This cover closes one end of a swivel unit's body and brings in its air, up to 6.5 bar. Datum: the centre of the body's 80 × 46 mm end face, with y to the right and z up as one looks at it from outside.

Two 25 mm piston bores open there at y ±22.5, z 0. Two 3.2 mm channels end at y ±23, z −18.8 and must be shut. Two 3.6 mm transfer holes start at y −5, z −17 and y +5, z −10; they run off at 45 degrees, so their mouths are ovals up to 5.2 mm long. Each air port has to feed the bore and the transfer hole on its own side, without joining the other port.

The elbows have M5 studs 4 mm long and stand at y ±20, z 0. Four M5 × 16 cap screws at y ±31.3, z ±17.5 hold the cover; two 3 mm pins at y ±15, z +17.5 stand 3 mm out of the body. The body's sides are mounting faces, so nothing may stand proud of them. The front, at −y, leans in by 20 degrees above z +9 and below z −9, with 3 mm rounded corners; the rear is square, with 2 mm chamfers. Four 4.2 mm slots for magnetic switches run along the body at y ±37.7, z ±9.2 and must stay open through the cover. 1,500 a year.

Milled from 6061-T6 flat bar and anodised black, the cover is 11.5 mm thick. Its outline stands back 0.2 mm all round, clear of the mounting faces.

Each M5 port goes straight through into its bore. From each side a 3.3 mm cross drilling falls toward the middle, 8.3 mm from the inner face. The transfer holes lie at two heights, so the slopes differ: 17 mm over 34.8 mm is 26 degrees, and 10 mm is 16 degrees. Short 3 mm links join each drilling to the bore and the transfer hole. The drillings' mouths are tapped M4 for plugs.

Grooves 0.9 mm deep squeeze the 1.2 mm O-rings by a quarter. The small seats are 0.1 mm tight on their rings, so these stay in while the cover is held upright. The pin holes are 3.03 mm and slide on.

The model, in FreeCAD:

```python
"""Port cover. Here z counts from the body's underside, 23 mm below the centre of its end face; x points out of the body."""

import math
import FreeCAD as App
import Part
from FreeCAD import Vector

BODY_W = 80
BODY_H = 46
COVER_T, COVER_INSET = 11.5, 0.2  # the covers stand back all round, clear of the mounting faces
COVER_W = BODY_W - 2 * COVER_INSET
AXIS_Z = BODY_H / 2
LEAN, LEAN_FROM, CORNER_R = 20, 9, 3  # the front leans in above and below its band
REAR_CHAMFER = 2  # the rear side is square, as a mounting face
SLOT_Z = 9.2
NOTCH_Y, NOTCH_W, NOTCH_FLARE, NOTCH_LIP_R, NOTCH_CHAMFER = 37.9, 4.5, 0.8, 1.5, 0.7  # the slots run on through the covers
BORE_Y = 22.5
LEAD_IN = 0.5
EDGE = 0.2
PITCH = {3: 0.5, 4: 0.7, 5: 0.8, 8: 1.25, 12: 1, 16: 1, 18: 1, 20: 0.75}  # M12 and above are fine threads
DRILL_POINT, JIG_POINT = 140, 118
SCREW_Y = 31.3
SCREW_Z = 17.5
SCREW_CLEAR, SCREW_SEAT_D, SCREW_SEAT_H = 5.5, 9.2, 5.5
DOWEL_Y = 15
DOWEL_D = 3
DOWEL_L = 8
DOWEL_IN = 5
DOWEL_PLAY = 0.03
DOWEL_ROOM = 1
DOWEL_DRILL_D = 2.8
CHANNEL_Y = 23
CHANNEL_Z = 4.2
TRANSFER_Y = 5
FACE_CORD, FACE_GROOVE_D, FACE_GROOVE_W, FACE_GROOVE_H = 1.2, 28.7, 1.7, 0.9  # O-rings round the bores
CHANNEL_RING_D, SMALL_CORD, SMALL_CORD_H, RING_GRIP = 4, 1, 0.75, 0.1  # a small O-ring's seat grips it, so it stays in an upright cover
CHANNEL_SEAT_D = CHANNEL_RING_D + 2 * SMALL_CORD - RING_GRIP
TRANSFER_RING_D = 6
TRANSFER_SEAT_D = TRANSFER_RING_D + 2 * FACE_CORD - RING_GRIP
PORT_Y, PORT_M = 20, 5  # M5 air ports
CROSS_X = 8.3
CROSS_M = 4
CROSS_THREAD = 6.5
CROSS_SPOT_D = 4.6
CROSS_ANGLE = {-1: 26, 1: 16}  # two slopes let the transfer holes pass each other
LINK_D, LINK_L = 3, 9  # links to the inner face
OUT, IN = Vector(1, 0, 0), Vector(-1, 0, 0)
SIDES = (-1, 1)
BORES = [(s * BORE_Y, AXIS_Z) for s in SIDES]
CHANNELS = [(s * CHANNEL_Y, CHANNEL_Z) for s in SIDES]
SCREWS = [(s * SCREW_Y, AXIS_Z + t * SCREW_Z) for s in SIDES for t in SIDES]
DOWELS = [(s * DOWEL_Y, AXIS_Z + SCREW_Z) for s in SIDES]


def tan(degrees):
    return math.tan(math.radians(degrees))


def polar(r, degrees):
    return r * math.cos(math.radians(degrees)), r * math.sin(math.radians(degrees))


def point_height(d, point=DRILL_POINT):
    return d / 2 / tan(point / 2)


# Each hole starts at its mouth and runs along way, into the metal.
def drilled(at, way, d, depth, point=DRILL_POINT):
    return [Part.makeCylinder(d / 2, depth, at, way),
            Part.makeCone(d / 2, 0, point_height(d, point), at + way * depth, way)]


def seat(at, way, d, depth, lead_in=EDGE):
    return [Part.makeCylinder(d / 2, depth, at, way),
            Part.makeCone(d / 2 + lead_in, d / 2, lead_in, at, way)]


def tapped(at, way, size, thread, drill, point=DRILL_POINT):
    return seat(at, way, size, thread) + drilled(at, way, size - PITCH[size], drill, point)


def reamed(at, way, d, depth):
    return seat(at, way, d, depth) + drilled(at, way, DOWEL_DRILL_D, depth + DOWEL_ROOM)


def cut_all(shape, tools):
    for tool in tools:
        shape = shape.cut(tool)
    return shape.removeSplitter()


def rounded_path(corners):
    """Lines through corners (y, z, radius), with an arc at each corner that has a radius."""
    points = [Vector(0, y, z) for y, z, r in corners]
    edges = []
    start = points[0]
    for i in range(1, len(points) - 1):
        corner, r = points[i], corners[i][2]
        if r:
            back = (points[i - 1] - corner).normalize()
            ahead = (points[i + 1] - corner).normalize()
            half = back.getAngle(ahead) / 2
            first = corner + back * (r / math.tan(half))
            last = corner + ahead * (r / math.tan(half))
            middle = corner + (back + ahead).normalize() * (r / math.sin(half) - r)
            edges.append(Part.LineSegment(start, first).toShape())
            edges.append(Part.Arc(first, middle, last).toShape())
            start = last
        else:
            edges.append(Part.LineSegment(start, corner).toShape())
            start = corner
    edges.append(Part.LineSegment(start, points[-1]).toShape())
    return edges


def cover_outline():
    # heights here count from the middle
    w, h = COVER_W / 2, BODY_H / 2 - COVER_INSET
    lean_from = LEAN_FROM - COVER_INSET * tan(LEAN / 2)
    corner = -w + (h - lean_from) * tan(LEAN)
    c = REAR_CHAMFER - COVER_INSET * (2 - math.sqrt(2))
    low, high = SLOT_Z - NOTCH_W / 2, SLOT_Z + NOTCH_W / 2
    mouth = -w + (high - lean_from) * tan(LEAN)
    rise, run = polar(NOTCH_FLARE, LEAN)
    floor = NOTCH_Y - NOTCH_W / 2
    band = low - NOTCH_CHAMFER

    def half(t):
        """The edges above (t = 1) or below (t = -1) the middle, from front to rear."""
        def path(*corners):
            return rounded_path([(y, AXIS_Z + t * z, r) for y, z, r in corners])

        def notch_end(side, start, end):
            return Part.Arc(Vector(0, side * NOTCH_Y, AXIS_Z + t * start),
                            Vector(0, side * floor, AXIS_Z + t * SLOT_Z),
                            Vector(0, side * NOTCH_Y, AXIS_Z + t * end)).toShape()

        edges = path((-w, band, 0), (-w + NOTCH_CHAMFER, low, 0), (-NOTCH_Y, low, 0))
        edges.append(notch_end(-1, low, high))
        edges += path((-NOTCH_Y, high, 0), (mouth + NOTCH_FLARE, high, 0), (mouth + run, high + rise, NOTCH_LIP_R),
                      (corner, h, CORNER_R - COVER_INSET), (w - c, h, 0), (w, h - c, 0),
                      (w, high + NOTCH_FLARE, NOTCH_LIP_R), (w - NOTCH_FLARE, high, 0), (NOTCH_Y, high, 0))
        edges.append(notch_end(1, high, low))
        edges += path((NOTCH_Y, low, 0), (w - NOTCH_CHAMFER, low, 0), (w, band, 0))
        return edges

    rear = Part.LineSegment(Vector(0, w, AXIS_Z - band), Vector(0, w, AXIS_Z + band)).toShape()
    front = Part.LineSegment(Vector(0, -w, AXIS_Z + band), Vector(0, -w, AXIS_Z - band)).toShape()
    return Part.Face(Part.Wire(half(-1) + [rear] + half(1)[::-1] + [front]))


def cross_mouth(side):
    return Vector(CROSS_X, side * COVER_W / 2, AXIS_Z)


def cross_way(side):
    """A cross drilling falls from the side of the port cover, under the port, toward the middle."""
    y, z = polar(1, CROSS_ANGLE[side])
    return Vector(0, -side * y, -z)


def on_cross(side, y):
    """Where a cross drilling lies, y from the middle."""
    return side * y, AXIS_Z - (COVER_W / 2 - y) * tan(CROSS_ANGLE[side])


def cross_length(side):
    return math.dist((side * COVER_W / 2, AXIS_Z), on_cross(side, TRANSFER_Y)) + LEAD_IN


def cover_blank():
    """The cover before its air ways are drilled; the inner face lies at x = 0."""
    cover = cover_outline().extrude(Vector(COVER_T, 0, 0))
    cover = cover.makeChamfer(EDGE, [e for e in cover.Edges if abs(e.CenterOfMass.x - COVER_T) < 0.01])
    tools = []
    for y, z in DOWELS:
        tools += reamed(Vector(0, y, z), OUT, DOWEL_D + DOWEL_PLAY, DOWEL_L - DOWEL_IN + DOWEL_ROOM)
    for y, z in CHANNELS:
        tools.append(Part.makeCylinder(CHANNEL_SEAT_D / 2, SMALL_CORD_H, Vector(0, y, z), OUT))
    for y, z in SCREWS:
        tools.append(Part.makeCylinder(SCREW_CLEAR / 2, COVER_T, Vector(COVER_T, y, z), IN))
        tools.append(Part.makeCylinder(SCREW_SEAT_D / 2, SCREW_SEAT_H, Vector(COVER_T, y, z), IN))
    for y, z in BORES:
        outer = Part.makeCylinder((FACE_GROOVE_D + FACE_GROOVE_W) / 2, FACE_GROOVE_H, Vector(0, y, z), OUT)
        inner = Part.makeCylinder((FACE_GROOVE_D - FACE_GROOVE_W) / 2, FACE_GROOVE_H, Vector(0, y, z), OUT)
        tools.append(outer.cut(inner))
    return cut_all(cover, tools)


cover = cover_blank()
for side in SIDES:
    way = cross_way(side)
    tools = seat(Vector(COVER_T, side * PORT_Y, AXIS_Z), IN, PORT_M, COVER_T)
    tools += drilled(cross_mouth(side), Vector(0, -side, 0), CROSS_SPOT_D, EDGE, JIG_POINT)
    tools += tapped(cross_mouth(side) - way * CROSS_M, way, CROSS_M, CROSS_THREAD + CROSS_M,
                    cross_length(side) + CROSS_M, JIG_POINT)
    for y in (BORE_Y, TRANSFER_Y):
        tools += drilled(Vector(0, *on_cross(side, y)), OUT, LINK_D, LINK_L)
    tools.append(Part.makeCylinder(TRANSFER_SEAT_D / 2, FACE_GROOVE_H, Vector(0, *on_cross(side, TRANSFER_Y)), OUT))
    cover = cut_all(cover, tools)

result = cover
Part.show(result)
```
